400 a year: a small threaded piece for the underside of a plastic finger in a wafer robot.

The finger is 7 mm thick acetal and must not creep loose. Two M3 screws come down through it, and their ends need something to pull against. With the point 1 mm behind the finger's rear centre as datum, the screws are at y 10 and y 23 on the centre line, in 3.4 mm holes. They reach 3 mm below the finger. Two 2.5 mm dowel holes open on the same face at x ±8, y 16.5; leave them uncovered.

The finger is at least 22 mm wide here, from y 1 to 30; from y 12 one edge steps further out. The robot's arm sweeps past 9 mm below it. Each screw is tightened to about 500 N. The air is clean-room air, and loose or rusting parts are not acceptable.

Plain nuts would press hard on the plastic. A bearing ring of 5.5 mm round a 3.4 mm hole has 14.7 mm², so 500 N makes 34 MPa, and acetal creeps under that. One plate for both screws, 10 × 21 mm, has about 188 mm² in contact and brings it down to 5.3 MPa.

It also holds both threads at the right spacing, so the fitter handles one piece and neither thread can turn.

The plate is laser-cut from 304 sheet, then tapped in a jig. Stainless doesn't rust and gives a sound M3 thread in 2 mm, four turns. The screws come through by 1 mm, so everything stays within 3 mm of the finger and 6 mm above the arm.

A half-width of 5 mm leaves the dowel holes open with 1.7 mm to spare. Corners are rounded 2 mm.

CAD program (OpenSCAD, mm):

```openscad
// Nut plate.

$fn = 96;

eps = 0.01;

PUSHER_SCREWS = [[0, 10], [0, 23]];
NUT_PLATE = [10, 21, 2];

width = NUT_PLATE[0];
length = NUT_PLATE[1];
thick = NUT_PLATE[2];
corner_r = 2;
screw_d = 3;

module rounded_rectangle(size, r) {
    offset(r) offset(delta = -r) square(size, center = true);
}

module drilled(places, diameter, depth) {
    for (p = places)
        translate([p[0], p[1], -depth - eps])
            cylinder(d = diameter, h = depth + 2 * eps);
}

difference() {
    translate([0, (PUSHER_SCREWS[0][1] + PUSHER_SCREWS[1][1]) / 2, -thick])
        linear_extrude(thick)
            rounded_rectangle([width, length], corner_r);
    drilled(PUSHER_SCREWS, screw_d, thick);
}
```
